One end of a lead-screw axis in a benchtop dispenser: it holds the motor and the right end of the guide rod.
- Datum: middle of its foot on the base plate; x right along the screw, y rear, z up.
- Motor on the right face: NEMA 11, M2.5 on a 23 mm square, pilot 22 x 2, axis at z 43. The 5 mm screw runs left.
- Rod: 6 h6, axis at z 21, coming from the left. This end fixes its position along x.
- M3 screws from below at y ±9.
- The foot must return to its exact place after service.
- A 12 mm rubber end stop is bonded to the left face round the rod.
- Another motor passes overhead at z 58.5.
- Peak thrust 40 N along the screw.
- 150 a year.

Rod and screw must stay parallel, so both ends sit in one upright plate of 6061: 6 mm thick, 30 wide and 57.5 high, which passes under the other motor with 1 mm to spare.

The 40 N thrust acts 43 mm above the foot. That bends the plate with 1,720 N mm over a section of 30 x 6²/6 = 180 mm³, or about 10 MPa. Tipping over the foot's edge, 3 mm from the screws, asks 570 N of the two M3 screws together, which their preload covers. Two 2 mm dowels at y ±3 give the exact place.

The rod's seat is bored 6.02 and stops 5 mm deep, so the rod finds its position by being pushed home. An M3 set screw from the front holds it. The motor's pilot centres in a 22.1 bore, and its screw heads are sunk 1 mm into the left face. All of it is milled, with the bores parallel to the foot.

The part in build123d (millimetres):

```python
"""Motor bracket."""

import math
from build123d import *

DECK_Z = 14
DOWEL_SEAT, DOWEL_DEPTH = 2, 4.5  # reamed; an m6 dowel is up to 0.008 over
X_SCREW_Z = 57
X_ROD_Z = 35
ROD_D = 6
POST_T, ROD_SEAT = 6, 5
BRACKET_W = 30
BRACKET_SINK = 1
FOOT_SCREWS, FOOT_DOWELS = (-9, 9), (-3, 3)  # along y, from the middle of the foot
NEMA11 = {"side": 28, "length": 31.5, "square": 23, "thread": 2.5}
PILOT_D = 22
PITCH = {2: 0.4, 2.5: 0.45, 3: 0.5, 5: 0.5, 8: 1}  # M5 and M8 are fine threads
CLEARANCE = {2.5: 2.9, 3: 3.4}
UP, DOWN, LEFT, RIGHT, FRONT, REAR = (0, 0, 1), (0, 0, -1), (-1, 0, 0), (1, 0, 0), (0, -1, 0), (0, 1, 0)
HANG = (Align.CENTER, Align.CENTER, Align.MAX)
CUT = Mode.SUBTRACT


def place(point, normal=UP, across=None):
    """A location whose z axis is the normal."""
    return Plane(origin=point, z_dir=normal, x_dir=across or (REAR if normal[0] else RIGHT)).location


def on(normal, *points):
    return Locations(*[place(point, normal) for point in points])


def patch(u0, u1, v0, v1, radius=0, mode=Mode.ADD):
    with Locations(((u0 + u1) / 2, (v0 + v1) / 2)):
        RectangleRounded(u1 - u0, v1 - v0, radius, mode=mode) if radius else Rectangle(u1 - u0, v1 - v0, mode=mode)


def round_off(sketch, radius, *corners):
    """Fillets the sketch's corners that lie nearest to the given points."""
    fillet([sketch.vertices().sort_by_distance((*corner, 0))[0] for corner in corners], radius)


def hole(d, depth, lead_in=0.0, point=False):
    Cylinder(d / 2, depth, align=HANG, mode=CUT)
    if lead_in:
        Cone(d / 2, d / 2 + lead_in, lead_in, align=HANG, mode=CUT)
    if point:
        with Locations((0, 0, -depth)):
            Cone(0, d / 2, d / 2 * math.tan(math.radians(20)), align=HANG, mode=CUT)


def tapped(d, depth):
    """A blind thread, with the tap drill three pitches deeper."""
    hole(d, depth)
    hole(d - PITCH[d], depth + 3 * PITCH[d], point=True)


def dowel_hole(d, depth):
    """Reamed blind, so that the dowel stops at its depth."""
    hole(d, depth, 0.3)
    hole(round(20 * (d - 0.16)) / 20, depth + 1, point=True)


def square(pitch):
    return [(u * pitch / 2, v * pitch / 2) for u in (-1, 1) for v in (-1, 1)]


def post(wide, high, screws, dowels=()):
    with BuildPart() as plate:
        with BuildSketch(Plane.YZ) as side:
            patch(-wide / 2, wide / 2, 0, high)
            round_off(side, 3, (-wide / 2, high), (wide / 2, high))
        extrude(amount=POST_T / 2, both=True)
        with on(DOWN, *[(0, y, 0) for y in screws]):
            tapped(3, 7.5)
        for y in dowels:
            with on(DOWN, (0, y, 0)):
                dowel_hole(DOWEL_SEAT + 0.03, DOWEL_DEPTH)
    return plate.part


def rod_hole(depth):
    """The rod comes into its blind seat from the left; a seat as deep as the plate would be open, and eased at its far end too."""
    hole(ROD_D + 0.02, depth, 0.3)
    if depth == POST_T:
        with on(DOWN, (0, 0, -POST_T)):
            hole(ROD_D + 0.02, 1, 0.3)


def rod_seat(wide, depth):
    """Seat of the guide rod, with its set screw from the front."""
    with on(LEFT, (-POST_T / 2, 0, X_ROD_Z - DECK_Z)):
        rod_hole(depth)
    with on(FRONT, (0, -wide / 2, X_ROD_Z - DECK_Z)):
        hole(3, wide / 2)


axis = X_SCREW_Z - DECK_Z
with BuildPart() as bracket:
    add(post(BRACKET_W, axis + BRACKET_W / 2 - 0.5, FOOT_SCREWS, FOOT_DOWELS))
    rod_seat(BRACKET_W, ROD_SEAT)
    with on(RIGHT, (POST_T / 2, 0, axis)):
        hole(PILOT_D + 0.1, POST_T, 0.3)  # NEMA 11 face
    with on(LEFT, *[(-POST_T / 2, u, axis + v) for u, v in square(NEMA11["square"])]):
        hole(CLEARANCE[2.5], POST_T)
        hole(5, BRACKET_SINK)

result = bracket.part
```
